Behind a ducted propeller we need a tail cone that also keeps the propeller on its shaft. Quantity: 4 a year.

Measure along the axis from the shaft's end face. The propeller's hub, of PA12 plastic, is 54 in diameter and ends 9 short of that face. Between them stands the shaft's stub, 11.9 in diameter, with an M4 thread 12 deep in its end. The shaft is stainless steel. The duct's mouth is 47 beyond the shaft's end, and a key can only come in along the axis.

The propeller turns both ways at up to 1,600 rpm. Running astern it pushes toward you with up to 230 N. A cross pin takes the torque, so you carry none. Sea water, with no upkeep between dives.

The cone must hold 230 N and let the water close behind the hub. A single M4 screw on the axis does the first: 230 N on 8.8 mm² is 26 MPa.

A 12 mm bore, 8.5 deep, centres the cone on the stub. Its floor is drawn against the shaft's end, so that the screw clamps metal to metal. A bore 9 deep would bring the rim to the hub with no gap, and a plastic hub only 0.1 too long would hold the floor off the shaft and take the clamping itself. So the rim stands 0.5 off the hub, which gives the propeller a little play between pin and cone.

Outside it starts at the hub's 54, runs straight for 18, then tapers in two steps to 10 at the tip. It ends 35 beyond the shaft, inside the duct. The M4 x 40 screw's head sinks into a 7.5 recess, 5 deep, and 10 of its thread engage, in thread-locking compound, as the propeller's reversals could work a dry screw loose.

It is all round, so I turn it from aluminium 6061-T6. Bare aluminium on a stainless shaft would corrode in the sea; hard anodising all over, bore included, insulates it.

The part in FreeCAD (millimetres):

```python
"""Main spinner: the tail cone. z runs aft along the shaft, whose end face lies at z = 24."""

import FreeCAD as App
import Part
from FreeCAD import Vector

STUB, HUB = 12, 54
HUB_Z = (-20, 15)
SHAFT_END = 24
SPINNER_END = 59
RIM_GAP = 0.5  # keeps the rim off the plastic hub, so that the bore's floor meets the shaft's end
CLEAR = {3: 3.4, 4: 4.5, 5: 5.5, 6: 6.6, 8: 9, 10: 11, 12: 13.5}


def half_section(*steps):
    """The half section of a turned piece, from (diameter, z) corners."""
    points = [Vector(d / 2, 0, z) for d, z in steps]
    return Part.Face(Part.makePolygon(points + points[:1]))


SPINNER_TIP, SPINNER_SEAT = 10, (7.5, SHAFT_END + 30)  # its screw is reached along the axis, from the mouth of the duct


def spinner(stub, hub):
    """It is drawn against the shaft's end, and keeps the propeller on its pin."""
    base, (seat, seat_z) = HUB_Z[1] + RIM_GAP, SPINNER_SEAT
    section = half_section(
        (stub, base), (hub - 1, base), (hub, base + 0.5), (hub, base + 18), (hub * 0.6, base + 30), (SPINNER_TIP, SPINNER_END),
        (seat, SPINNER_END), (seat, seat_z), (CLEAR[4], seat_z), (CLEAR[4], SHAFT_END), (stub, SHAFT_END))
    return section.revolve(Vector(0, 0, 0), Vector(0, 0, 1), 360)


result = spinner(STUB, HUB)
Part.show(result)
```
